Three standing pins carry the planet gears in each wheel motor, 15,000 pins a year. Zero is the carrier's face, positive toward the gear.

The carrier is sintered steel, 5 thick. Its hole is 8 mm, with a 45° countersink to 9.6 at the back, and nothing may stand out behind it. The planet's ball bearing has an 8 mm bore, is 7 wide and sits from 5.5 to 12.5. Its inner ring is 12.5 across and must not creep along the pin. Between carrier and bearing, the gear's own circlip leaves a free opening of 14.6 mm. A turning wall passes at 20.

Each pin takes up to 412 N sideways, at 9 mm from the carrier, in either direction. A worn gear must come off its pin without damage to the carrier.

The pin is fixed once and for all at one end and must release the gear at the other, so the two ends differ.

The tail is 8.02, pressed into the carrier and then riveted out into the countersink, flush with the back. That needs steel which spreads without splitting: soft C10C, turned from bar. Strength allows it. At the carrier's face 412 N x 9 mm on an 8 mm section gives about 74 MPa.

A collar, 11 across, sets the bearing 5.5 from the carrier. It is smaller than the inner ring's 12.5, so it touches nothing that turns, and it passes the gear's circlip with 1.8 mm all round.

The journal is 7.98, and the bearing slides on. A groove, 7.6 across and 0.9 wide, takes a circlip directly behind the bearing. The pin ends at 14.5, 5.5 short of the turning wall.

The model, in OpenSCAD:

```openscad
// Planet pin, about z. The carrier's face, the brief's zero, lies at z = -23 here; positive is toward the gear in both.

$fn = 96;

EDGE = 0.3;
PLANET_BEARING = [8, 22, 7, 12.5];  // 608
PIN_CLIP = [7.6, 0.9, 0.8, 1.5, 3.2, 2.4, 1.8, 1.2];  // 8 x 0.8
GEAR_Z = -14;
CARRIER_T = 5;
CARRIER_Z = -23;
PIN_COLLAR_R = 5.5;
PIN_PRESS = 0.01;
PIN_PLAY = 0.01;
PIN_HEAD = 0.8;
PIN_TIP = 2;
PLANET_BEARING_Z = GEAR_Z - PLANET_BEARING[2] / 2;

PIN_R = PLANET_BEARING[0] / 2;
PIN_JOURNAL_R = PIN_R - PIN_PLAY;
PIN_TAIL_Z = CARRIER_Z - CARRIER_T;
PIN_TIP_Z = PLANET_BEARING_Z + PLANET_BEARING[2] + PIN_TIP;
PIN_GROOVE_Z = PLANET_BEARING_Z + PLANET_BEARING[2];
PIN_BODY = [
    [PIN_R + PIN_PRESS, CARRIER_Z],
    [PIN_COLLAR_R, CARRIER_Z],
    [PIN_COLLAR_R, PLANET_BEARING_Z],
    [PIN_JOURNAL_R, PLANET_BEARING_Z],
    [PIN_JOURNAL_R, PIN_GROOVE_Z],
    [PIN_CLIP[0] / 2, PIN_GROOVE_Z],
    [PIN_CLIP[0] / 2, PIN_GROOVE_Z + PIN_CLIP[1]],
    [PIN_JOURNAL_R, PIN_GROOVE_Z + PIN_CLIP[1]],
    [PIN_JOURNAL_R, PIN_TIP_Z - EDGE],
    [PIN_JOURNAL_R - EDGE, PIN_TIP_Z],
    [0, PIN_TIP_Z]
];

head = [
    [0, PIN_TAIL_Z],
    [PIN_R + PIN_HEAD, PIN_TAIL_Z],
    [PIN_R + PIN_PRESS, PIN_TAIL_Z + PIN_HEAD - PIN_PRESS]
];  // riveted flush

module pin() {
    rotate_extrude()
        polygon(concat(head, PIN_BODY));
}

pin();
```
